This piece is the face of a toy quadcopter's camera and holds the camera module level in the nose, through light bumps. Take as datum the point where the lens axis meets the inner face of the body's front wall (mm): the wall is 1.1 thick, with an opening 20.2 wide and 11.8 high, centred on the axis, its lower corners rounded to 5.4, into which the housing drops from above before the upper shell closes the top; two upright beads stand 1.0 behind the wall's inner face, 10.5 to each side; the body's floor lies 4.8 below the axis, so that it fills the lowest 1.1 of the opening, and ends at the wall's outer face; and there is 11 of room ahead under the nose. The module weighs 0.5 g and has a body 8 square and 2.4 deep, a barrel 6.4 across and 2.4 long, and a snout 4.1 across; 200,000 housings a year are needed.

An open-backed ABS box, moulded with a pull along the lens axis, takes the module from behind and needs no slides. It measures 20 by 11.6 mm with 5.3 mm corners, which leaves 0.1 mm round it in the opening, and its walls are 1.05 mm.

Two ears reach 11.3 mm to each side. They are 1.05 mm thick in a gap of 1.0, so the beads press them against the wall and the housing can't rattle. The bottom wall is cut away at the back, where the body's floor takes its place.

Inside, two cheeks 8.06 mm apart keep the square module from turning, so the picture stays level; glue holds it. The snout looks out through a 4.2 mm hole, countersunk on both sides. The front is sunk 0.7 mm inside a rim, with a stepped ring of 9 mm round the lens.

The part in CadQuery (millimetres):

```python
"""Camera housing. It looks toward -y, and z is up.

The datum, where the lens axis meets the inner face of the body's front wall, is at (0, -33.75, 13.2).
"""

import math
import cadquery as cq

WALL, RIB, ROOT_R = 1.1, 1.05, 0.4
DRAFT, PIN_DRAFT, SHUT_DRAFT = 1.0, 0.6, 3
BELLY_FRONT = -35
BELLY_Z = 7.3
FLOOR_Z = BELLY_Z + WALL
CAMERA_W, CAMERA_H, CAMERA_R, CAMERA_Z = 20, 11.6, 5.3, 13.2
CAMERA_FRONT, CAMERA_BACK, FACE_DEPTH, RIM_W = -39.2, -32.7, 0.7, 0.9
RING_D, RING_STEP_D, APERTURE_D = 9, 6.8, 4.2
EAR_X, EAR_H, EAR_Z = 11.3, 3, 11.8
MODULE_W = 8
MODULE_PLAY = 0.06


def rise(length, angle):
    return length * math.tan(math.radians(angle))


def camera_outline(grow=0.0):
    return (
        cq.Sketch()
        .rect(CAMERA_W + 2 * grow, CAMERA_H + 2 * grow)
        .vertices()
        .fillet(CAMERA_R + grow)
        .reset()
    )


def camera_body(depth):
    """The camera housing as one solid (depth 0), or what lies deeper than that under its skin."""
    front = CAMERA_FRONT + (FACE_DEPTH + depth * WALL / RIB if depth else 0)
    return (
        cq.Workplane("XZ", origin=(0, CAMERA_BACK, CAMERA_Z))
        .placeSketch(camera_outline(-depth))
        .extrude(CAMERA_BACK - front, taper=DRAFT)
        .faces("<Y")
        .edges()
        .fillet(ROOT_R if depth else 0.3)
    )


def camera_relief():
    """Where the housing's bottom wall gives way to the belly's floor."""
    flare = 2 * rise(4, SHUT_DRAFT)
    return (
        cq.Workplane("XZ", origin=(0, BELLY_FRONT - 0.1, FLOOR_Z))
        .rect(CAMERA_W - 4, 4)
        .workplane(offset=-4)
        .rect(CAMERA_W - 4 + flare, 4 + flare)
        .loft(ruled=True)
    )


face = CAMERA_FRONT + FACE_DEPTH
ears = (
    cq.Workplane("XZ", origin=(0, CAMERA_BACK, EAR_Z))
    .rect(2 * EAR_X, EAR_H)
    .extrude(RIB)
)
housing = camera_body(0).union(ears).cut(camera_body(RIB))

# Two cheeks that hold the module's square body level
near, root, end = (MODULE_W + MODULE_PLAY) / 2, face + WALL / 2, CAMERA_BACK - 0.2
lean = rise(end - root, PIN_DRAFT)
cheeks = (
    cq.Workplane("XY", origin=(0, 0, CAMERA_Z))
    .polyline([
        (near - lean / 2, root),
        (near + RIB, root),
        (near + RIB - lean, end),
        (near + 0.3, end),
        (near + lean / 2, end - 0.4),
    ])
    .close()
    .extrude(CAMERA_H / 2, both=True)
    .mirror("YZ", union=True)
    .intersect(camera_body(RIB / 2))
)
housing = housing.union(cheeks).cut(camera_relief())

# Sunk face, with a stepped ring round the lens
sunk_face = (
    cq.Workplane("XZ", origin=(0, face, CAMERA_Z))
    .placeSketch(
        camera_outline(-RIM_W - 0.1)
        .circle(RING_D / 2, mode="s")
        .circle(RING_STEP_D / 2)
    )
    .extrude(FACE_DEPTH)
)
housing = (
    housing.cut(sunk_face)
    .copyWorkplane(cq.Workplane("XZ", origin=(0, face, CAMERA_Z)))
    .cskHole(APERTURE_D, APERTURE_D + 0.6, 90, depth=2 * WALL)
    .copyWorkplane(cq.Workplane(cq.Plane((0, face + WALL, CAMERA_Z), (1, 0, 0), (0, 1, 0))))
    .cskHole(APERTURE_D, APERTURE_D + 0.6, 90, depth=WALL)
)

result = housing
```
